Glass is scored and broken on this board, the top of one deck panel in a larger table. Felt 3 mm thick covers it.

Positions are from the panel's middle, x along its 2050 mm side:
- The frame measures 2050 x 770 mm. Its rim tubes are 40 mm wide. Two more tubes, also 40 wide, run across at x = ±50, one on each side of the breaker bar, and from them tubes of the same width run along x to the rim at y = ±130.
- Air jets, nylon tubes of 8 mm, pass through at y = ±130, x = ±165 and every 150 mm on to ±915.
- M5 countersunk screws enter the same tubes at x = ±240 and ±840.
- A breaker bar, 30 mm wide and 600 long, lies across at x = 0, centred at y = -30, and rises through the board.
- Hands and tools press on it with up to 500 N.

Need: 120 a year.

The frame leaves at most 220 mm of open span, between the tubes at y = ±130. Plywood of 18 mm bridges that easily: 500 N in the middle, spread over 220 mm of width, bends it to about 2.3 MPa. It is flat and takes glue for the felt. At this volume a router cuts the whole part in one setting without tooling.

The board is 2010 x 730 mm, 20 mm inside the frame all round, so its edges rest on half of each rim tube and the steel takes any knocks from the side.

The slot for the breaker bar is 32 x 612 mm. That leaves 1 mm at each side, so few splinters fall through, and 6 mm at the ends, where the corners have a 5 mm radius from the cutter. The 24 jet holes are 8 mm, a close fit for gluing. Eight 5.5 mm screw holes are countersunk, so that the heads lie below the felt.

CAD program (build123d, mm):

```python
"""Inner board."""

from build123d import *

LENGTH = 3600
DEPTH = 2050
SLOT, ARM_PITCH = 260, 1030
BOARD = 18
RIM = 20
INNER, OUTER = ARM_PITCH - SLOT, LENGTH // 2 - ARM_PITCH - SLOT // 2
DUCT_Y = 130
JET_X = range(165, 1000, 150)
JET = 8
BOARD_SCREW_X = (240, 840)
BAR_LENGTH, BAR_OFFSET = {INNER: 600, OUTER: 530}, {INNER: -30, OUTER: 0}
LONG_BAR = 1790
LONG_BAR_Y = 315
BAR_SLOT, BAR_SLOT_END, BAR_SLOT_R = 32, 6, 5
Z = Vector(0, 0, 1)
CUT = Mode.SUBTRACT


def holes(d, points, along=Z, depth=None):
    """Holes right through, or to a depth from the face that their points lie on."""
    with Locations(*[Plane(Vector(*p), z_dir=along) for p in points]):
        Hole(d / 2, depth)


def countersunk(d, head, points, along=Z, depth=None):
    with Locations(*[Plane(Vector(*p), z_dir=along) for p in points]):
        CounterSinkHole(d / 2, head / 2, depth, counter_sink_angle=90)


JETS = [(i * x, j * DUCT_Y) for x in JET_X for i in (-1, 1) for j in (-1, 1)]
BOARD_SCREWS = [(i * x, j * DUCT_Y) for x in BOARD_SCREW_X for i in (-1, 1) for j in (-1, 1)]


def deck_outline(width, long_bar):
    """The board with its slot. long_bar, not used here, adds a slot along x and turns the offsets in y round."""
    out = -1 if long_bar else 1
    with BuildSketch() as outline:
        RectangleRounded(DEPTH - 2 * RIM, width - 2 * RIM, 3)
        with Locations((0, out * BAR_OFFSET[width])):
            RectangleRounded(BAR_SLOT, BAR_LENGTH[width] + 2 * BAR_SLOT_END, BAR_SLOT_R, mode=CUT)
        if long_bar:
            with Locations((0, out * LONG_BAR_Y)):
                RectangleRounded(LONG_BAR + 2 * BAR_SLOT_END, BAR_SLOT, BAR_SLOT_R, mode=CUT)
    return outline.sketch


width = INNER
long_bar = False

with BuildPart() as p:
    extrude(deck_outline(width, long_bar), amount=BOARD)
    holes(JET, JETS)
    countersunk(5.5, 11.2, [(x, y, BOARD) for x, y in BOARD_SCREWS])

result = p.part
```
